A wound contactor coil needs an outer case that protects the wire, leads out its heat and holds two brass terminals firm while their M4 screws are tightened. From the mounting plate's face, the bobbin runs from 1.2 to 66 mm with cheeks of 28.5 mm radius, the taped winding has 27.6 mm radius, and the coil's front must end at 68 mm against a steel pole face 30 mm in diameter, with a 24 mm core passing through. The terminals are 9 mm wide and 2.5 mm thick, stand radially 34° either side of the top, 42 mm from the plate, and have feet 12 mm long at 29 to 31.5 mm radius; a steel shelf lies 38 mm below the axis, the winding may average 148 °C, and 2,000 are made a year.

A separate shell would leave air round the winding and need something to clamp the terminals. I mould bakelite, here an epoxy grade, straight over the finished coil: it fills the gaps, stands the heat and locks the terminal feet in.

The mould parts at 42 mm from the plate, where the terminals lie in its joint. From there the case tapers 0.6° both ways, from 31 mm radius to 30.6 at the rear and 30.7 at the front. That leaves 3.4 mm over the winding at the parting and about 2 mm over the rear cheek, and clears the shelf by 7 mm.

Two pads, 12 mm wide and 28 long, rise to 33 mm radius and cover the feet by 1.5 mm. The front wall is 2 mm thick. Its 26 mm opening clears the core and leaves a narrow ring for the pole face to hold.

The model, in FreeCAD:

```python
"""Coil case. Moulded over bobbin, winding and terminals.

Z runs forward along the coil's axis from the mounting plate's face; the top is at +Y.
"""

import math
import FreeCAD as App
import Part
from FreeCAD import Vector

DEEP_DRAFT = 0.6
SIDES = (-1, 1)
COIL_L = 68
COIL_R = 31
CORE_D = 24
WAVE_H, CHEEK_T, COIL_WALL, BOBBIN_R, CHEEK_R, LEAD_SLOT = 1.2, 2, 2, CORE_D / 2 + 2, 28.5, 1.5
GATE_W, GATE_T, GATE_FLAT, GATE_STUB = 3, 1.2, 0.5, 0.15  # the bobbin is gated on a flat of its rear cheek
WINDING_R = 27.6  # 8500 turns at 10.5 a mm2 reach R 27.3, and 0.3 of glass tape lies over them
PAD_ANGLE, PAD_W, PAD_L, PAD_R, PAD_Z = 34, 12, 28, 33, 42
POST_W, POST_T, POST_SCREW_R = 9, 2.5, 38
TANG_R, TANG_L = 29, 12  # the terminal's foot, moulded in under the pad

ORIGIN, AXIS = Vector(0, 0, 0), Vector(0, 0, 1)


def tan(angle):
    return math.tan(math.radians(angle))


def polygon_face(points):
    return Part.Face(Part.makePolygon(points + points[:1]))


def nearest_edge(shape, point):
    return min(shape.Edges, key=lambda e: e.CenterOfMass.distanceToPoint(point))


BOBBIN_END = COIL_L - COIL_WALL


def make_cheeks():
    """The bobbin's two cheeks."""
    lean = COIL_R * tan(DEEP_DRAFT)
    rear, front = WAVE_H + CHEEK_T, BOBBIN_END - CHEEK_T
    # room for the winding, drafted to both sides
    room = polygon_face([
        Vector(x, -COIL_R, z)
        for x, z in (
            (0, rear), (COIL_R, rear - lean), (COIL_R, front + lean),
            (0, front), (-COIL_R, front + lean), (-COIL_R, rear - lean),
        )
    ]).extrude(Vector(0, 2 * COIL_R, 0))
    flat = Part.makeBox(2 * COIL_R, COIL_R, COIL_L, Vector(-COIL_R, CHEEK_R - GATE_FLAT, 0))
    # the winding's start leaves by this slot, clear of the layers
    slot = polygon_face([
        Vector(BOBBIN_R + 0.6, -LEAD_SLOT / 2, BOBBIN_END),
        Vector(COIL_R, -LEAD_SLOT, BOBBIN_END),
        Vector(COIL_R, LEAD_SLOT, BOBBIN_END),
        Vector(BOBBIN_R + 0.6, LEAD_SLOT / 2, BOBBIN_END),
    ]).extrude(Vector(0, 0, -2 * CHEEK_T))
    cheeks = Part.makeCylinder(CHEEK_R, BOBBIN_END - WAVE_H, Vector(0, 0, WAVE_H)).cut(room)
    rims = [e for e in cheeks.Edges if isinstance(e.Curve, Part.Ellipse)]
    return cheeks.makeFillet(0.5, rims).cut(flat).cut(slot)


def make_coil_terminal():
    """A bent strip, with its foot pointing forward, away from the plate."""
    strip = polygon_face([
        Vector(-POST_W / 2, y, z)
        for y, z in (
            (POST_SCREW_R + POST_W / 2, 0), (POST_SCREW_R + POST_W / 2, POST_T),
            (TANG_R + POST_T, POST_T), (TANG_R + POST_T, TANG_L),
            (TANG_R, TANG_L), (TANG_R, 0),
        )
    ]).extrude(Vector(POST_W, 0, 0))
    strip = strip.makeFillet(0.8 * POST_T, [nearest_edge(strip, Vector(0, TANG_R + POST_T, POST_T))])
    strip = strip.makeFillet(1.8 * POST_T, [nearest_edge(strip, Vector(0, TANG_R, 0))])
    return strip.translated(Vector(0, 0, PAD_Z - POST_T / 2))


# winding and bobbin core
winding_room = Part.makeCylinder(
    WINDING_R, BOBBIN_END - WAVE_H - 2 * CHEEK_T + 1, Vector(0, 0, WAVE_H + CHEEK_T - 0.5)
)
gate = Part.makeBox(
    GATE_W, 2 * GATE_STUB, GATE_T,
    Vector(-GATE_W / 2, CHEEK_R - GATE_FLAT - GATE_STUB, WAVE_H + CHEEK_T / 2.5 - GATE_T / 2),
)

rear, front = COIL_R - (PAD_Z - WAVE_H) * tan(DEEP_DRAFT), COIL_R - (COIL_L - PAD_Z) * tan(DEEP_DRAFT)
part = polygon_face([
    Vector(CORE_D / 2 + 1, 0, WAVE_H), Vector(rear, 0, WAVE_H), Vector(COIL_R, 0, PAD_Z),
    Vector(front, 0, COIL_L), Vector(CORE_D / 2 + 1, 0, COIL_L),
]).revolve(ORIGIN, AXIS, 360)
front_circles = [
    e for e in part.Edges
    if isinstance(e.Curve, Part.Circle) and abs(e.Curve.Center.z - COIL_L) < 0.01
]
part = part.makeFillet(1, [max(front_circles, key=lambda e: e.Curve.Radius)])

# terminal pads
pad_x, pad_y = PAD_W / 2, (PAD_R - COIL_R + 2) / 2
inset = PAD_L / 2 * tan(DEEP_DRAFT)
half_pad = Part.makeWedge(
    -pad_x, 0, -pad_y, -pad_y + inset, -pad_x + inset,
    pad_x, PAD_L / 2, pad_y, pad_y - inset, pad_x - inset,
)
pad = half_pad.rotated(ORIGIN, Vector(1, 0, 0), 90).fuse(half_pad.rotated(ORIGIN, Vector(1, 0, 0), -90))
pad = pad.translated(Vector(0, (COIL_R - 2 + PAD_R) / 2, PAD_Z))
for s in SIDES:
    part = part.fuse(pad.rotated(ORIGIN, AXIS, s * PAD_ANGLE))

part = part.cut(make_cheeks()).cut(winding_room).cut(gate)
terminal = make_coil_terminal()
for s in SIDES:
    part = part.cut(terminal.rotated(ORIGIN, AXIS, s * PAD_ANGLE))

result = part.removeSplitter()
Part.show(result)
```
